- Cools a 10 W vision computer in the nose of an outdoor drone, in air of up to 50 °C.
- It lies on the computer's flat top, 70 x 46 mm. Datum: the middle of that face, x along the 70 mm.
- Two M3 screws at (±28, 0) go through it and the computer into the carrier behind. Their heads are 5.7 mm across.
- A 40 x 40 x 10 mm fan, 11 m³/h, sits on top and blows into it. The fan's holes are on a 32 mm square; two opposite ones, (16, 16) and (-16, -16), are used. The 2.9 mm tapping screws reach 9 mm past the fan.
- Vibration from four rotors.
- 300 a year.

Heat has to spread over 70 x 46 mm and leave by moving air, which suits straight fins on a common base. A 6063 extrusion gives them in one section. 300 sinks use only 21 m of it a year, so a simple die has to be enough. Each piece is sawn to 70 mm and drilled.

The base is 2.5 mm thick and the whole 14 mm high. Of the eight fins, six are 1.6 mm thick. The two at y = ±16 are 5 mm, because the fan's screws cut their threads in them: a 2.3 mm pilot leaves 1.35 mm on each side.

The two middle fins leave a channel 9.4 mm wide, so the M3 heads sit on the base with room for the key.

The fin sides offer 16 x 11.5 x 70 = 12,900 mm². At an assumed 30 W/m²K, 10 W warms them by about 26 K over the air, which a test must confirm.

The model, in build123d:

```python
"""Heat sink."""

from build123d import *

PILOT_D = 2.3
CLEAR_D = 3.4
PROCESSOR, SINK_H, SINK_BASE = (70, 46, 6), 14, 2.5
SINK_HOLES = [(28, 0), (-28, 0)]
SINK_FINS = [(5.5, 1.6), (10, 1.6), (16, 5), (22.2, 1.6)]  # place and thickness, to each side
FAN_PITCH = 32
FAN_SCREWS = [(FAN_PITCH / 2, FAN_PITCH / 2), (-FAN_PITCH / 2, -FAN_PITCH / 2)]


def sink_section():
    """Corners of the heat sink's extruded section."""
    half = [(y + s * t / 2, z) for y, t in SINK_FINS for s, z in ((-1, SINK_BASE), (-1, SINK_H), (1, SINK_H), (1, SINK_BASE))][:-1] + [(PROCESSOR[1] / 2, 0)]
    return half[::-1] + [(-y, z) for y, z in half]


with BuildPart() as sink:
    with BuildSketch(Plane.YZ):
        Polygon(*sink_section(), align=None)
    extrude(amount=PROCESSOR[0] / 2, both=True)
    with Locations(SINK_HOLES):
        Hole(CLEAR_D / 2)
    with Locations(FAN_SCREWS):
        Hole(PILOT_D / 2)

result = sink.part
```
